The battery of a prosthetic leg lies on the flat side wall of its aluminium shank, and needs a lid that keeps out water at 0.3 bar. Yearly quantity: 300.

Datum: a point on the wall; x backward, y up, z away from the wall.

- Cell: soft pouch, 30 mm in x and 56 mm in y, centred at y -1.5. It reaches z 4.6 and may swell a little.
- M2.5 threads at y 36 and -36, for button-head screws 12 mm long with 4.7 mm heads.
- Foam gasket: 2 mm free, 1.3 mm when sealing.
- One 2.2 mm cable leaves upward at x -9, through a slide-in rubber grommet for a 2 mm wall. The grommet is 5.2 mm wide and 6.2 mm high, and its flanges are 6.8 mm high. It seals when squeezed by 0.6 mm.
- Ribs inside the leg's soft cover rest on the lid at z 10.4.

The cover's ribs set the outside at z 10.4. With the gasket at 1.3 mm, the lid itself is 9.1 mm high. A 1.5 mm roof leaves 7.6 mm inside, enough for the grommet's 6.8 mm flanges and 4.3 mm of air over the cell for swelling and leads.

In plan it is 38 x 82 mm with 2 mm walls, which clears the cell by 2 mm on each side. Posts at both ends carry the screws. Sleeves 1.3 mm long continue them through the gasket to the metal, so the squeeze can't be overdone. The grommet's slot is 4.6 x 5.6 mm, 0.6 mm tight both ways.

Water at 0.3 bar bends the roof over its 34 mm span with about 10 MPa, which PA12 bears. It is sintered without a mould, dyed, and sealed against its own pores.

The part in CadQuery (millimetres):

```python
"""Cell housing. Here z 0 is the lid's edge on the squeezed gasket, 1.3 mm off the wall."""

import cadquery as cq

SIDES = (1, -1)
BOX_W = 38
BOX_L = 82
BOX_H = 9.1
BOX_R = 3.5
BOX_WALL = 2
BOX_ROOF = 1.5
BOX_SCREW_Y, BOX_POST_D, BOX_SCREW_SUNK = 36, 6.5, 1.6
GASKET_SET = 1.3
STANDOFF_D = 4.6
CELL_NOTCHES = ((-9, 1),)
GROMMET_W = 5.2
GROMMET_H = 6.2
GROMMET_SQUEEZE = 0.6

screws = [(0, s * BOX_SCREW_Y) for s in SIDES]

cavity = (
    cq.Workplane("XY")
    .rect(BOX_W - 2 * BOX_WALL, BOX_L - 2 * BOX_WALL)
    .extrude(BOX_H - BOX_ROOF)
    .edges("|Z")
    .fillet(BOX_R - BOX_WALL)
)
posts = cq.Workplane("XY").pushPoints(screws).circle(BOX_POST_D / 2).extrude(BOX_H - BOX_ROOF)
webs = (
    cq.Workplane("XY")
    .pushPoints([(0, s * (BOX_SCREW_Y + 0.5)) for s in SIDES])
    .slot2D(BOX_POST_D, BOX_POST_D - 1, 90)
    .extrude(BOX_H - BOX_ROOF)
)
standoffs = (
    cq.Workplane("XY", origin=(0, 0, -GASKET_SET))
    .pushPoints(screws)
    .circle(STANDOFF_D / 2)
    .extrude(GASKET_SET)
)

part = (
    cq.Workplane("XY")
    .rect(BOX_W, BOX_L)
    .extrude(BOX_H)
    .edges("|Z")
    .fillet(BOX_R)
    .faces(">Z")
    .edges()
    .chamfer(1.2)
    .cut(cavity)
    .union(posts)
    .union(webs)
    .union(standoffs)
)

part = (
    part.copyWorkplane(cq.Workplane("XY", origin=(0, 0, BOX_H)))
    .pushPoints(screws)
    .cboreHole(2.9, 4.9, BOX_SCREW_SUNK)
)

for x, end in CELL_NOTCHES:
    notch = cq.Workplane("XY").box(
        GROMMET_W - GROMMET_SQUEEZE,
        BOX_WALL + 0.2,
        GROMMET_H - GROMMET_SQUEEZE,
        centered=(True, True, False),
    )
    part = part.cut(notch.translate((x, end * (BOX_L - BOX_WALL) / 2, 0)))

result = part
```
